At the lowest point of a spray tank, a screw cap with a hose spout closes the outlet. Its seal is your part. It stands under liquid all day, and a leak would drip crop chemicals wherever the machine stands.

Measured from the outlet's axis, the neck has a 20 mm mouth and a flat end face out to 31.2 mm diameter. The cap is 33.25 mm inside, with a flat floor. Between neck and cap also sits the flange of a strainer, 23 mm in diameter and 1.7 mm thick. The cap is tightened until this flange is held fast.

The pressure is only the tank's head, about 0.03 bar. The cap comes off now and then to drain the tank and clean the strainer, and the seal should stay in it. One per machine, 300 a year.

This seal is always wet with crop chemicals, so their attack decides the material. FKM rubber resists a wide range of them, and so small a ring costs little even in this rubber.

The strainer's flange is a hard stop at 1.7 mm. I make the ring 2 mm thick, to be squeezed by 15 % however hard the cap is turned. That suits solid rubber and is ample for 0.03 bar.

The bore is 27 mm and passes round the 23 mm flange with 2 mm to spare on each side. If the ring lay under the flange, the stop would no longer work. From there to the edge of the neck's face, 2.1 mm of width seals.

The bore is that wide because rubber keeps its volume when squeezed. Flange, cap and neck shut in only about 820 mm³ at 1.7 mm, even with the bevel at the neck's edge. A 24 mm bore would clear the flange too, but that ring would hold 884 mm³, jam at about 1.84 mm and leave the flange loose. With 27 mm it holds 644 mm³, and the flange is held fast.

Outside it measures 33.75 mm, 0.5 mm more than the cap, and so stays in the cap when that comes off. It is die cut from flat sheet.

The model, in build123d:

```python
"""Outlet gasket."""

from build123d import *

OUTLET_D = 33.25
GASKET_GRIP = 0.5
OUTLET_GASKET_T = 2
OUTLET_GASKET_BORE = 27  # leaves the squeezed rubber room round the strainer's flange
BASE = (Align.CENTER, Align.CENTER, Align.MIN)
HANG = (Align.CENTER, Align.CENTER, Align.MAX)


def holes(places, d, depth):
    """Holes that go down from each place."""
    with Locations(*places):
        Cylinder(d / 2, depth, align=HANG, mode=Mode.SUBTRACT)


bore = OUTLET_GASKET_BORE
outside = OUTLET_D + GASKET_GRIP
height = OUTLET_GASKET_T

with BuildPart() as part:
    Cylinder(outside / 2, height, align=BASE)
    holes([(0, 0, height)], bore, height)

result = part.part
```
